Porters steady a delivery robot by a grip on each side of its console. Please design that grip. It goes on a flat, upright wall of 2 mm aluminium, with two 4.5 mm holes one above the other, 102 mm apart. M4 × 8 screws come through from inside the console.

Four fingers have to fit behind it: about 75 mm along the grip and 20 mm deep. The strongest pull is 100 N in any direction, which is also about where the robot itself would start to tip. The grip is handled all day and wiped with disinfectant, and it should match the white console. 300 a year.

I bend it from one 8 mm steel rod into a U, which needs no welding and leaves no sharp edge where fingers go. The legs are 102 mm apart to suit the holes. The grip's centre line stands 29 mm off the wall, so 25 mm is clear behind it, and with 12 mm bends 78 mm of it is straight.

Taken as a simple beam, 100 N at mid-span gives 2.55 N·m and 51 N/mm², well within S235. Pulled along the wall, each foot sees 50 N × 29 mm; its 8 mm end face turns that into about 360 N on the screw, which M4 carries.

Both ends are tapped M4, 8 mm deep. The screws enter 6 mm past the wall and never bottom, and 2 mm of steel stays round the thread. White paint matches the console.

The part in OpenSCAD (millimetres):

```openscad
// Console handle. Its feet stand on z = 0, the wall's outer face; x runs up the wall.

$fn = 96;
eps = 0.01;

HANDLE_D = 8;
HANDLE_SPAN = 102;
HANDLE_OUT = 29;
HANDLE_BEND = 12;
PITCH = 0.7; // M4
HANDLE_THREAD = 8;

// Cylinders from z0 to z1, one on the axis of each leg.
module rounds(d, z0, z1) {
    for (x = [-HANDLE_SPAN / 2, HANDLE_SPAN / 2])
        translate([x, 0, z0])
            cylinder(d = d, h = z1 - z0);
}

// A quarter ring in the xz plane, from +x to +z.
module bend(d, radius) {
    rotate([90, 0, 0])
        rotate_extrude(angle = 90)
            translate([radius, 0])
                circle(d = d);
}

// A bent U that stands on its legs in the xz plane.
module arch(half, top, radius, d) {
    rounds(d, 0, top - radius + eps);

    for (side = [0, 1])
        mirror([side, 0, 0])
            translate([half - radius, 0, top - radius])
                bend(d, radius);

    translate([0, 0, top])
        rotate([0, 90, 0])
            cylinder(d = d, h = 2 * (half - radius + eps), center = true);
}

difference() {
    arch(HANDLE_SPAN / 2, HANDLE_OUT, HANDLE_BEND, HANDLE_D);
    rounds(4, -1, HANDLE_THREAD);
    rounds(4 - PITCH, -1, HANDLE_THREAD + 2);
}
```
